The socket body of an outdoor car charger. Rain gets inside it; the wiring behind must stay dry. Positions are from the socket's axis and the panel's face: X toward the wall, Y up, depth inward.
- Type 2 plug (IEC 62196-2): well 51.8 mm across, flat at Y 18.9, rim at depth 39, 35.5 mm deep.
- Contacts from behind, with O-ringed collars: 6 mm pins at X −16, 0, 16; 3 mm pins at (±8, 11.2).
- Two shutters, 58 × 32.5 mm, meet at Y −3.5 and slide 32 mm each, away from one another. With their side ears they need X ±37.
- Flap hook: X −45 to −42, Y 24.3 to 35.1, to depth 30.
- Two upright 3 × 6 mm bolts with wiper seals: X 0, depth 49 for the plug; X −43.5, depth 22 for the flap.
- Panel: gasket face at depth 13, four screw bosses ending at 21, and a drain from the foot of the shutters' box.
- Carried by the casing: a latch bar that slides upright on the flange, X −49 to −39.8; behind the box a lock lever, pivot at (26, 48.5); a microswitch, two screws 9.5 mm apart about (−44, −35.7); the contacts' carrier, screws at (20, −12.5) and (−20, 12.5).
- Plug pushed with 100 N; locked plug pulled with 750 N.
- No finger may touch a contact.
- −30 to 50 °C; 20,000 a year.

Rain is let in here, so the shutters' box, the hook's pocket and the well are one moulding with no joint between them. Only the contacts and bolts pass through it, each with its own seal.

It is injection moulded in PA6-GF30 V0: stiff, and flame-retardant next to live metal. Most walls are 2.5 mm. The box is 2 × (32.5 + 32) = 129 mm high inside, for two shutters and their travel. A 2.5 mm chamfer leads the plug into the well.

Each contact has its own tube, ending 8 mm below the rim in a wall with a hole of about 6.6 or 3.6 mm, too small for a finger. The two unused positions are blind.

The 750 N pull reaches the casing through the plug's bolt, so there is up to 7 mm of material in front of its hole. The pull presses the flange against the panel's bosses and spares the screws. The 100 N push does load them, with about 100 / 4 = 25 N each. Strength at the bolt's hole is to be tested.

The part in build123d (millimetres):

```python
"""Socket casing. Z points outward from the panel's face, so depths are negative."""

from math import radians, tan
from build123d import *

WALL, DRAFT, PLAY = 3, 0.6, 0.3
RECESS_Z = -10
BACK, SHELF = RECESS_Z - WALL, -21  # back of the recess; level of the bosses' ends
SEAL_X = (-61.5, 56)
CASING_SCREWS = [(-53.5, 50), (-53.5, -57), (44, 40), (46, -57)]
STROKE = 5.5
WEDGE_RISE = 0.9
LIFT = STROKE * WEDGE_RISE
CATCH_X = (-45, -42)
CATCH_Z = (-30, -25.6)
POCKET_X, POCKET_Y = (-48.3, -41.2), (23.7, 35.7)  # room for the hook's swing
WELL_D, WELL_FLAT, WELL_DEEP, WELL_RIM, WELL_LEAD = 51.8, 18.9, 35.5, -39, 2.5  # IEC 62196-2 type 2 socket
WELL_FLOOR, TUBE_END = WELL_RIM - WELL_DEEP, WELL_RIM - 8
CASE = 2.5
SHUTTER_W = 58
SHUTTER_L = 32.5
SHUTTER_TRAVEL = 32
MEET_Y = -3.5
EAR = 3
BOX_X, BOX_HALF, BOX_BACK = 37, SHUTTER_L + SHUTTER_TRAVEL, WELL_RIM - CASE  # half sizes inside the shutter box
BOX_Y = (MEET_Y - BOX_HALF, MEET_Y + BOX_HALF)
SHUTTER_SPRING_D = 11.8
PLUG_BOLT, FLAP_BOLT = BOLTS = (0, 15.4, WELL_RIM - 10), (sum(CATCH_X) / 2, 32, -22)  # their tips
BOLT_T = 3
BOLT_W = 6
BOLT_RAMP = 3.7
BOLT_HEAD = (14.5, 25.8)
BOLT_SEAL, BOLT_SEAL_Y = (8, 11, 2.5), 11.2
BAR_X = (-49, -39.8)
BAR_Y = (-56, 15.8)
RISER_Y = (-28, -1)
LEVER_Y, LEVER_Z, LEVER_SWING, PIVOT_D = (43, 54), (-53, BOX_BACK - 0.2), 5, 6.4  # lock lever
PIVOT, LEVER_STOP_X = (26, sum(LEVER_Y) / 2), -28
POWER_AT = {"L": (-16, 0), "N": (16, 0), "PE": (0, 0)}  # a socket's face reads PP CP over L1 PE N
PILOTS_AT = {"CP": (8, 11.2), "PP": (-8, 11.2)}
UNUSED_AT = [(-8, -13.9), (8, -13.9)]  # L2 and L3
POWER = dict(pin=6, tube=13.8, length=23, deep=22, slit=20, outside=8, collar=10, barrel=7, wire=3.2, screw=3)
PILOT = dict(pin=3, tube=9.3, length=16, deep=13, slit=12, outside=4.6, collar=7, barrel=4.6, wire=2.1, screw=2)
COLLAR_Z = WELL_RIM - 36
LEAD = {"PE": 2, "CP": -2}  # the earth makes first and breaks last; the control pilot breaks first
WAYS = {net: (place, size, COLLAR_Z + LEAD.get(net, 0)) for places, size in ((POWER_AT, POWER), (PILOTS_AT, PILOT)) for net, place in places.items()}
CARRIER_SCREWS, CARRIER_Z = [(20, -12.5), (-20, 12.5)], COLLAR_Z - 11
SWITCH_AT = (-44, RISER_Y[0] - 7.7, -28)
SWITCH_PITCH = 9.5
SWITCH_SCREWS = [(SWITCH_AT[0] + k * SWITCH_PITCH / 2, SWITCH_AT[1]) for k in (-1, 1)]
CUT = Mode.SUBTRACT
HALVES = [Pos(0, MEET_Y) * Rot(0, 0, a) for a in (0, 180)]  # upper and lower shutter


def about(size, middle=0):
    return middle - size / 2, middle + size / 2


def grown(span, by):
    return span[0] - by, span[1] + by


def oblong(xs, ys, r=0):
    with BuildSketch() as sketch:
        with Locations((sum(xs) / 2, sum(ys) / 2)):
            Rectangle(xs[1] - xs[0], ys[1] - ys[0])
        if r:
            fillet(sketch.vertices(), r)
    return sketch.sketch


def prism(outline, zs, draft=DRAFT):
    """The outline at the first level, narrowing toward the second."""
    with BuildPart() as solid:
        with BuildSketch(Plane.XY.offset(zs[0])):
            add(outline)
        extrude(amount=zs[1] - zs[0], taper=draft)
    return solid.part


def block(xs, ys, zs, r=0, draft=DRAFT):
    return prism(oblong(xs, ys, r), zs, draft)


def pegs(places, d, zs, draft=DRAFT):
    """Round bosses or holes, d across at the first level."""
    with BuildPart() as peg:
        with BuildSketch(Plane.XZ):
            Polygon((0, zs[0]), (d / 2, zs[0]), (d / 2 - abs(zs[1] - zs[0]) * tan(radians(draft)), zs[1]), (0, zs[1]), align=None)
        revolve(axis=Axis.Z)
    return [Pos(*place[:2]) * peg.part for place in places]


def well_line(more):
    with BuildSketch() as sketch:
        Circle(WELL_D / 2 + more)
        add(oblong(about(2 * WELL_D), (WELL_FLAT + more, WELL_D)), mode=CUT)
    return sketch.sketch


def box_line(more):
    """All that rain can reach: the shutter box and the pocket of the flap's hook."""
    with BuildSketch() as sketch:
        add(oblong(about(2 * (BOX_X + more)), grown(BOX_Y, more), 0.8 + more))
        add(oblong((POCKET_X[0] - more, 0), grown(POCKET_Y, more), 0.8 + more))
    return sketch.sketch


def bolt_holes(top):
    return [Pos(tip) * block(about(BOLT_T + PLAY), (BOLT_RAMP - 1, top), about(BOLT_W + PLAY), draft=0) for tip in BOLTS]


def seal_slots():
    """The bolts' seals are pushed into these from behind."""
    wide, deep, thick = BOLT_SEAL
    return [Pos(tip) * block(about(wide + 0.4), about(thick - 0.4, BOLT_SEAL_Y), (-7, deep / 2)) for tip in BOLTS]


def switch_holes():
    return pegs(SWITCH_SCREWS, 1.8, (SWITCH_AT[2], SHELF + 0.5), 0)


back, necks = WELL_FLOOR - CASE, CARRIER_Z + WALL
with BuildSketch() as flange:
    add(box_line(CASE))
    add(oblong((BAR_X[0] - 2.2, 0), (BAR_Y[0], FLAP_BOLT[1] + BOLT_HEAD[0] - 1)))  # the latch runs on this
    add(oblong((SEAL_X[0], -BOX_X - CASE), (RISER_Y[0], RISER_Y[1] + LIFT + PLAY)), mode=CUT)
    (x, y), *others = CASING_SCREWS
    add(oblong((x - 4, x + 6), (y - 17, y + 4.5), 3))
    add([oblong(grown(sorted((0, x)), 4), about(14, y), 3) for x, y in others])
with BuildPart() as casing:
    add(prism(flange.sketch, (SHELF, SHELF - CASE), 0))
    add(prism(box_line(CASE), (SHELF, BACK - 1.4)))
    add(block(about(SHUTTER_W + 0.8 + 2 * CASE), grown(BOX_Y, CASE), (SHELF - CASE, BOX_BACK), 3))
    add(block(grown(POCKET_X, CASE), grown(POCKET_Y, CASE), (SHELF - CASE, CATCH_Z[0] - 1.5 - CASE), 3))
    add(prism(well_line(CASE + 0.2), (BOX_BACK, back)))
    add(pegs(CARRIER_SCREWS, 6.4, (back, CARRIER_Z)) + pegs(SWITCH_SCREWS, 5, (SHELF - CASE, SWITCH_AT[2])) + pegs([PIVOT], PIVOT_D, (BOX_BACK, LEVER_Z[0] - 0.1)))
    stop_y = LEVER_Y[1] + (PIVOT[0] - LEVER_STOP_X + 2) * tan(radians(LEVER_SWING))
    add(block(about(4, LEVER_STOP_X), (stop_y, stop_y + CASE), (BOX_BACK, BOX_BACK - 4)))
    for (x, y, z), root in zip(BOLTS, (BOX_BACK, SHELF)):  # the bolts' guides
        add([block(about(12, x), (y + BOLT_RAMP + 1, y + BOLT_HEAD[0] - PLAY), (root, z + end), 1) for end in (7.6, -6.5)])
    add(prism(box_line(0), (SHELF, BACK), -DRAFT), mode=CUT)
    add(block(about(SHUTTER_W + 0.5), grown(BOX_Y, 0.2), (SHELF, WELL_RIM)), mode=CUT)
    add(block(about(SHUTTER_W + 0.7), grown(BOX_Y, 0.3), (BACK, SHELF)), mode=CUT)
    add(block(POCKET_X, POCKET_Y, (SHELF, CATCH_Z[0] - 1.5), 0.8), mode=CUT)
    add([block(about(2.4, x), (WELL_FLAT + 3, WELL_FLAT + 9), (WELL_RIM, WELL_RIM - 3), 0.5) for x in about(5.4)], mode=CUT)  # pockets at the guide's root
    with Locations(*HALVES):  # stops for the shutters' ears, seats of their springs
        add([block(about(3, x), about(CASE, SHUTTER_L - EAR - CASE / 2), (SHELF, BACK - 2.2)) for x in about(2 * BOX_X - 0.4)])
        add([block(about(2, x), (BOX_HALF - EAR, BOX_HALF + 1), (WELL_RIM, WELL_RIM + SHUTTER_SPRING_D)) for x in about(SHUTTER_SPRING_D + 2.4)])
    add(prism(well_line(0.2), (WELL_RIM, WELL_FLOOR)), mode=CUT)
    add(prism(well_line(WELL_LEAD), (WELL_RIM, WELL_RIM - WELL_LEAD), 45), mode=CUT)
    for place, size, seat in WAYS.values():
        add(pegs([place], size["tube"] + PLAY, (WELL_FLOOR, TUBE_END)) + pegs([place], size["collar"] + 4.2, (back, necks)))
        add(pegs([place], size["collar"] + PLAY, (necks, seat)) + pegs([place], size["collar"] + 1.3, (necks, necks + 1), 30), mode=CUT)
        add(pegs([place], size["outside"] + 0.9, (seat, TUBE_END - CASE)), mode=CUT)
        add(pegs([place], size["pin"] + 0.6, (TUBE_END - CASE, TUBE_END)), mode=CUT)
    add(pegs(UNUSED_AT, POWER["tube"] + PLAY, (WELL_FLOOR, TUBE_END)))
    add(pegs(UNUSED_AT, POWER["pin"] + 0.9, (TUBE_END, WELL_FLOOR)), mode=CUT)  # blind
    add(pegs(CARRIER_SCREWS, 2.3, (CARRIER_Z, back), 0) + pegs([PIVOT], 2.3, (LEVER_Z[0] - 0.1, BOX_BACK), 0) + switch_holes(), mode=CUT)
    add(bolt_holes(BOLT_HEAD[0]) + seal_slots() + pegs(CASING_SCREWS, 3.2, (SHELF, SHELF - CASE), 0), mode=CUT)

result = casing.part
```
